Each tooth of a servo motor's stator needs insulation between its coil and both ends of its steel stack, 240,000 pieces a year. From the stack's end and the motor's axis, the tooth is 5.4 mm wide between 21 and 34.6 mm radius and has two 1.5 mm holes at 36.3 mm, 5.5 mm either side; the coil of 0.56 mm wire builds 2.2 mm deep at the inner end and 5.4 mm at the outer. At the rear end the piece also carries two 0.64 mm square solder posts, 9.5 mm long, 35.6 mm out and 4 mm either side, and guides a 1.6 mm thick circuit board onto them, 10 mm from the stack, by a 1.6 mm hole between them; it sees soldering and class H winding heat.

PPS with 40% glass stands both the soldering and the winding's heat, and moulds in thin walls. One shape serves both ends of the tooth, so one mould makes all 240,000.

The saddle is 3.5 mm high with 1 mm rounded edges for the wire, and is cored to 1.3 mm walls. Cheeks hold the coil: 6.5 mm high inside, where the wire reaches 5.7 mm, and 10 mm outside, where it reaches 8.9 mm. The outer cheek is also the board's seat.

Two tapered dowels, 2 mm long, set the cap on the stack. Each post goes 4 mm into a round 0.85 mm hole; only its corners, 0.9 mm across, cut in, so the cheek isn't wedged apart. Slots 3 mm wide leave room to wrap the wire round the posts. The central peg ends 14.5 mm above the stack and the posts at 13 mm, so the peg finds the board first.

The model, in CadQuery:

```python
"""Tooth insulator. An end cap, which two dowels set on the tooth; z = 0 is the end of the stack. The rear one carries the coil's terminals."""

import math
import cadquery as cq

TOOTH_HALF = 2.7
TIP_AT = 21
YOKE_AT = 34.6
DOWEL_AT = (36.3, 5.5)
DOWEL_HOLE = 1.5
CAP_T, CAP_R, CAP_WALL, CAP_DRAFT, DOWEL_L = 3.5, 1, 1.3, 0.6, 2  # the insulator on each end of a tooth
INNER_CHEEK, OUTER_CHEEK, FOOT_END = (1.2, 4.9, 6.5), (2, 8.3, 10), 37.6  # thickness, half width and height
PEG_D, PEG_H = 1.5, 4.5  # it meets the board before the terminals do
TERMINAL_SEAT = 0.85
TERMINAL_SUNK = 4
TERMINAL_Y, WIRE_SLOT = 4, (3, 2.5)  # each stands in a slot of this width and depth
PEG_X, WIRE_SLOT_FLOOR = YOKE_AT + OUTER_CHEEK[0] / 2, OUTER_CHEEK[2] - WIRE_SLOT[1]
TERMINALS = [(PEG_X, side * TERMINAL_Y) for side in (-1, 1)]  # a coil's start and finish
DOWELS = [(DOWEL_AT[0], side * DOWEL_AT[1]) for side in (-1, 1)]


CHEEKS = [(TIP_AT - INNER_CHEEK[0] / 2, *INNER_CHEEK), (PEG_X, *OUTER_CHEEK)]  # middle, thickness, half width and height


def insulator_hollow():
    """The cap is cored out from the side that lies on the stack, to keep its walls thin."""
    profile = cq.Sketch().rect(YOKE_AT - TIP_AT, 2 * (TOOTH_HALF - CAP_WALL)).vertices().fillet(0.5)
    return (
        cq.Workplane("XY", origin=((TIP_AT + YOKE_AT) / 2, 0, 0))
        .placeSketch(profile)
        .extrude(CAP_T - CAP_WALL, taper=2)
    )


lean, long, middle = CAP_T * math.tan(math.radians(CAP_DRAFT)), YOKE_AT - TIP_AT, (TIP_AT + YOKE_AT) / 2
insulator = (
    cq.Workplane("YZ", origin=(middle, 0, 0))
    .polyline([(-TOOTH_HALF, 0), (TOOTH_HALF, 0), (TOOTH_HALF - lean, CAP_T), (lean - TOOTH_HALF, CAP_T)])
    .close()
    .extrude(long / 2 + 0.5, both=True)
    .edges("|X and >Z")
    .fillet(CAP_R)
)
for x, thick, half, high in (*CHEEKS, ((YOKE_AT + FOOT_END) / 2, FOOT_END - YOKE_AT, OUTER_CHEEK[1], CAP_WALL)):
    insulator = insulator.union(
        cq.Workplane("XY", origin=(x, 0, 0)).rect(thick, 2 * half).extrude(high, taper=CAP_DRAFT)
    )
insulator = insulator.cut(insulator_hollow())

slot_floor = cq.Workplane("XY", origin=(0, 0, WIRE_SLOT_FLOOR)).pushPoints(TERMINALS)
wire_slots = slot_floor.rect(2 * OUTER_CHEEK[0], WIRE_SLOT[0]).extrude(WIRE_SLOT[1], taper=-2)
terminal_holes = slot_floor.circle(TERMINAL_SEAT / 2).extrude(-TERMINAL_SUNK)
insulator = insulator.cut(wire_slots).cut(terminal_holes)

peg = (
    cq.Workplane("XZ", origin=(PEG_X, 0, OUTER_CHEEK[2]))
    .polyline([(0, 0), (PEG_D / 2, 0), (PEG_D / 2 - 0.05, PEG_H - 1), (0.3, PEG_H), (0, PEG_H)])
    .close()
    .revolve(360, (0, 0), (0, 1))
)
insulator = insulator.union(peg)
for x, y in DOWELS:
    dowel = cq.Solid.makeCone(DOWEL_HOLE / 2 - 0.15, DOWEL_HOLE / 2 - 0.03, DOWEL_L, pnt=cq.Vector(x, y, -DOWEL_L))
    insulator = insulator.union(cq.Workplane(obj=dowel))

result = insulator
```
